Four suction cups have to be mounted on the end of a robot arm, on M6 stems that can be set anywhere from 36 to 46 mm off the axis, at 0°, 90°, 180° and 270°. The arm's tool face is 50 mm across, with a 25 mm centring recess, four M6 threads on a 40 mm circle at 45°, and a 6 mm hole at radius 20, 0°, for a locating pin that must stay in this piece when it is taken off. One cup alone may see 150 N. Every gram counts against a 5 kg payload, and 100 arms a year need one each.

A flat plate does all of this, so I cut it by laser from 3 mm 5052 sheet. It weighs about 70 g.

The slots are radial, 6.6 mm wide and 20 mm long. They let a stem sit from 34 to 48 mm off the axis, and start 6 mm outside the tool face, so the nuts behind are free. With 5 mm of metal beyond them, the disc comes to 112 mm across.

A loaded cup pulls the disc away from the tool face, so the screws hold it, not the face's edge. The worst bending is just outside their heads, across the pin's hole, 20 mm off the axis. With 150 N on one cup at 47.7 mm, a quarter of the disc, 40 mm wide there less 6 mm for the hole, sees 150 × 27.7 / (34 × 3² / 6) = 81 MPa, well under the 190 MPa or so at which 5052-H32 yields.

Four 6.6 mm holes take the screws, and a 25 mm opening leaves the centring recess free. A laser edge is too rough to hold the pin, so its hole is drilled and reamed to 5.98 mm, a light press.

The model, in CadQuery:

```python
"""Tool disc."""

import math
import cadquery as cq

PRESS = 0.02
CLEAR = {3: 3.4, 4: 4.5, 5: 5.5, 6: 6.6, 10: 11}


def polar(radius, angle, centre=(0, 0)):
    return (centre[0] + radius * math.cos(math.radians(angle)), centre[1] + radius * math.sin(math.radians(angle)))


def circle_of(pcd, count, start=0, centre=(0, 0)):
    return [polar(pcd / 2, start + 360 * k / count, centre) for k in range(count)]


FLANGE_RECESS = (25, 4)
TOOL_SCREWS = circle_of(40, 4, 45)
TOOL_PIN = (20, 0)
TOOL_PIN_D = 6
DISC_D, DISC_T, DISC_SLOTS = 112, 3, (41, 20, 6.6, 4)  # slots for suction cups: radius, length, width, count

radius, length, width, count = DISC_SLOTS
plate = (
    cq.Workplane("XY")
    .circle(DISC_D / 2)
    .circle(FLANGE_RECESS[0] / 2)
    .pushPoints(TOOL_SCREWS)
    .circle(CLEAR[6] / 2)
    .pushPoints([TOOL_PIN])
    .circle((TOOL_PIN_D - PRESS) / 2)
    .polarArray(radius, 0, 360, count)
    .slot2D(length, width)
    .extrude(DISC_T)
)

result = plate
```
